In a drone's outrunner motor, this part joins the rotor's bell and the propeller to the bearings. With heights from the motor's mounting face, two 3 mm bore bearings fill −1 to 1.5 and 10.7 to 13.2 mm; their inner rings are Ø3.9 outside. The bell has a Ø5 bore from 14.8 to 17.5 mm. On it sits a propeller 7.5 mm high, whose Ø5 bore is true over its lowest 3 mm, and above that an M5 nut 4.3 mm high. The rotor must come out for new bearings; a 0.2 mm shim and a 0.6 mm clip for a Ø2.3 groove go under the lower bearing, and nothing may reach below −3 mm. It turns at 40,000 rpm and pulls upward with 3.6 N. Yearly need: 2,000, for use outdoors in dry weather.

At 40,000 rpm the bearing, bell and propeller diameters must share one axis and not wear. Stainless 420 is turned, hardened, and those three are then ground in one holding.

The spindle is Ø2.99, so it slides through both bearings and comes out once the clip is off. The clip in its groove holds the thrust; over the groove's Ø2.3 core that is 3.6 / 4.15 = 0.9 MPa.

Above the bearings, a Ø3.8 step touches only the inner ring. A Ø7 collar then stops the bell, whose seat at Ø5.025 is a press fit. Because nut and collar clamp propeller and bell between them, the press fit doesn't carry the thrust.

The journal is Ø4.98 and centres the propeller. A Ø3.9 relief gives the threading tool its run-out. The M5 thread starts 0.5 mm below the nut's seat and ends 0.5 mm above the nut.

The model, in FreeCAD:

```python
"""Motor shaft."""

import math
import FreeCAD as App
import Part
from FreeCAD import Vector

PILOT_L = 1
TUBE_TOP = 13.2
BEARING_ID = 3
BELL_UNDER = 14.8
SEAT_Z = 17.5
PROP_SHAFT = 5
PROP_SHAFT_L = 12.3
PRESS_D, JOURNAL_D = PROP_SHAFT + 0.025, PROP_SHAFT - 0.02
SPINDLE_D = BEARING_ID - 0.01                   # slides through the bearings, and the clip keeps it
COLLAR_D, COLLAR_Z, ABUTMENT_D = 7, 13.5, 3.8
RELIEF_D, RELIEF_Z, RELIEF_W = 3.9, 23, 1.5
SHIM_T = 0.2
CLIP_GROOVE = 2.3
CLIP_T = 0.6
GROOVE_TOP, GROOVE_W = -PILOT_L - SHIM_T, CLIP_T + 0.05
SHAFT_END, SHAFT_TOP = -2.9, SEAT_Z + PROP_SHAFT_L
CENTRE_D, THREAD_LEAD = 1.6, 0.6
LEAD_IN = 0.3


def turned(profile):
    """A solid of revolution about z from (radius, z) corners."""
    points = [Vector(r, 0, z) for r, z in profile]
    face = Part.Face(Part.makePolygon(points + points[:1]))
    return face.revolve(Vector(0, 0, 0), Vector(0, 0, 1), 360)


def shaft_profile():
    """From the clip's end to the propeller's."""
    spindle, seat, groove = SPINDLE_D / 2, PRESS_D / 2, CLIP_GROOVE / 2
    return [(SPINDLE_D / 2 - LEAD_IN, SHAFT_END), (spindle, SHAFT_END + LEAD_IN), (spindle, GROOVE_TOP - GROOVE_W), (groove, GROOVE_TOP - GROOVE_W),
            (groove, GROOVE_TOP), (spindle, GROOVE_TOP), (spindle, TUBE_TOP), (ABUTMENT_D / 2, TUBE_TOP), (ABUTMENT_D / 2, COLLAR_Z), (COLLAR_D / 2, COLLAR_Z),
            (COLLAR_D / 2, BELL_UNDER), (seat, BELL_UNDER), (seat, SEAT_Z - LEAD_IN), (JOURNAL_D / 2, SEAT_Z), (JOURNAL_D / 2, RELIEF_Z), (RELIEF_D / 2, RELIEF_Z),
            (RELIEF_D / 2, RELIEF_Z + RELIEF_W), (PROP_SHAFT / 2, RELIEF_Z + RELIEF_W), (PROP_SHAFT / 2, SHAFT_TOP - THREAD_LEAD), (PROP_SHAFT / 2 - THREAD_LEAD, SHAFT_TOP)]


CENTRE_DEPTH = CENTRE_D / 2 / math.tan(math.radians(30))


def make_shaft():
    blank = turned([(0, SHAFT_END), *shaft_profile(), (0, SHAFT_TOP)])
    centre = Part.makeCone(0, CENTRE_D / 2, CENTRE_DEPTH, Vector(0, 0, SHAFT_TOP - CENTRE_DEPTH))
    return blank.cut(centre)


result = make_shaft()
Part.show(result)
```
